The robot's battery is twelve 18650 cells, standing in two rows of six with every second column upside down. I need a holder that fits both ends of the pack, so two a robot and 80,000 a year.

The cells are up to 18.4 mm across and 65 mm long, with the positive end's button, which is 6.6 mm across and stands 1.2 mm above the shoulder round it. Room in plan is 119.8 x 41.4 mm, and the finished pack may be 70 mm high without its electronics. Nickel-plated strips, 7 mm wide and 0.3 thick, join the cells and are spot-welded after the holders are on, so the electrodes have to reach every cell end. The strips run along the rows and across the columns, through the cells' centres. The pack is clamped from above and must not rattle when the robot is dropped on a pool deck. A cell may get hot, so think about fire.

The room sets the pitch. At 19.6 mm, twelve round pockets come to 119.4 x 41 mm outside and leave 1.1 mm of plastic between cells at the pocket floor. The pockets are 18.5 mm across there and 7 mm deep, enough to keep the cells upright and apart when the pack is clamped.

Each floor is 1.4 mm thick, so the pack is 67.8 mm high. A 13.5 mm window exposes the middle of every cell for the welding electrodes. Slots 7.6 mm wide run through the floor along both rows and across all six columns, so the strips lie directly on the cells, sunk below the outer face, where the clamp cannot touch them. The corners of floor that remain carry the cells' negative ends, but not the positive ones: there the button hangs in the window and the shoulder stands 1.2 mm clear of the floor. As drawn, clamping or a drop therefore loads the strips and their welds, and can press a strip onto the cell's rim, which is negative, and short it. Before the part is made, the pockets of the second, fourth and sixth columns must get a ring on their floor, 1.2 mm high and 13.5 mm in bore, that carries the shoulder and keeps the strip off the rim.

The pattern is symmetrical, so one shape serves top and bottom; with the rings it still does, if the upper holder is turned end for end. It is moulded in flame-retardant PC-ABS, parted at the mouths of the pockets, which widen slightly so that the part releases.

CAD program (FreeCAD, mm):

```python
"""Cell holder. Twelve pockets; the ends of the cells lie on z = 0, and the strips in the slots of its floor."""

import math
import FreeCAD as App
import Part
from FreeCAD import Vector

DRAFT = 0.7
UP = Vector(0, 0, 1)
DOWN = Vector(0, 0, -1)
CELL_PITCH = 19.6
HOLDER_LIP = 1.4
STRIP_W = 7
CELL_COLUMNS, CELL_ROWS = [(k - 2.5) * CELL_PITCH for k in range(6)], (-CELL_PITCH / 2, CELL_PITCH / 2)


def slope(degrees):
    return math.tan(math.radians(degrees))


def post(at, way, d, length, draft=DRAFT):
    """A round post or core pin, d across at its foot, that narrows along way."""
    if draft:
        return Part.makeCone(d / 2, d / 2 - length * slope(draft), length, Vector(*at), way)
    return Part.makeCylinder(d / 2, length, Vector(*at), way)


def pad(at, w, h, depth):
    """A straight pocket, w x h, that goes down from z = 0."""
    x, y = at
    return Part.makeBox(w, h, depth, Vector(x - w / 2, y - h / 2, -depth))


cells = [(x, y) for x in CELL_COLUMNS for y in CELL_ROWS]
posts = [post((x, y, -HOLDER_LIP), UP, CELL_PITCH + 1.6, HOLDER_LIP + 7, -DRAFT) for x, y in cells]
holder = posts[0].multiFuse(posts[1:]).removeSplitter()
holder = holder.cut([post((x, y, 0), UP, 18.5, 8, -DRAFT) for x, y in cells])
holder = holder.cut([post((x, y, 0), DOWN, 13.5, 2, 0) for x, y in cells])
holder = holder.cut([pad((0, y), 130, STRIP_W + 0.6, 2) for y in CELL_ROWS])
holder = holder.cut([pad((x, 0), STRIP_W + 0.6, CELL_PITCH, 2) for x in CELL_COLUMNS])

result = holder.removeSplitter()
Part.show(result)
```
